A hand lever on a shoulder support swings through 116 degrees between two plates, and this part carries it on the outer side. From the outer plate's inner face, the lever's cheek begins at 1.0 mm and is 2.5 mm thick; behind it, from 3.5 mm on, an elastic spring fills the lever's fork and must not be touched. Both the plate, which is 4 mm thick, and the cheek have 5 mm holes. The spring's 279 N and a hand's 100 N are shared with a support on the inner side, which is further from the spring, so about 220 N comes here. The plate's outside is seen and knocked, and should stay flat. With two in each suit, 2,000 are needed a year, for use in sweat and dust.

The spring's room rules out a pin right through the lever, so this is a short stub that ends inside the cheek. It is turned from tempered 42CrMo4: the seat first, then the journal, held on the seat.

The seat is 5.03 mm across and 4 mm long. It presses into the plate's 5 mm hole and ends flush outside. A foot 11 mm across stops it at the right depth. The foot is 0.8 mm thick, which leaves the lever 0.2 mm of play on this side; with as much at the inner support, its end play is 0.4 mm.

The journal is 4.96 mm across and 2.5 mm long, and ends 0.2 mm short of the spring's room. With 220 N at the middle of the cheek, 2.25 mm from the plate, it bends by 220 × 2.25 = 495 N mm there, or 40 MPa in the seat. Strength is ample; the size follows from the holes. Black nickel suits the visible end and resists sweat.

The part in OpenSCAD (millimetres):

```openscad
// Outer pivot.

$fn = 96;

RUN = 0.04;      // running fits
END_PLAY = 0.2;  // end play
PRESS = 0.03;
LEAD_IN = 0.4;
PLATE = 4;
GAP = 34.5;
LEVER_W = 21;
FORK_W = 16;
PIVOT_D = 5;
PIVOT_FOOT = 11;
SPRING_Z = 23;

PIVOT_R = (PIVOT_D - RUN) / 2;
CHEEK_T = (LEVER_W - FORK_W) / 2;

// A stub on which the lever turns: pressed into the plate's hole below z = 0.
module pivot(hole, foot, cheek) {
    seat = (hole + PRESS) / 2;
    journal = PIVOT_R;
    top = foot + cheek;

    rotate_extrude()
        polygon([
            [0, -PLATE],
            [seat - LEAD_IN, -PLATE],
            [seat, LEAD_IN - PLATE],
            [seat, 0],
            [PIVOT_FOOT / 2, 0],
            [PIVOT_FOOT / 2, foot],
            [journal, foot],
            [journal, top - LEAD_IN],
            [journal - LEAD_IN, top],
            [0, top]
        ]);
}

pivot(PIVOT_D, GAP - SPRING_Z - LEVER_W / 2 - END_PLAY, CHEEK_T);
```
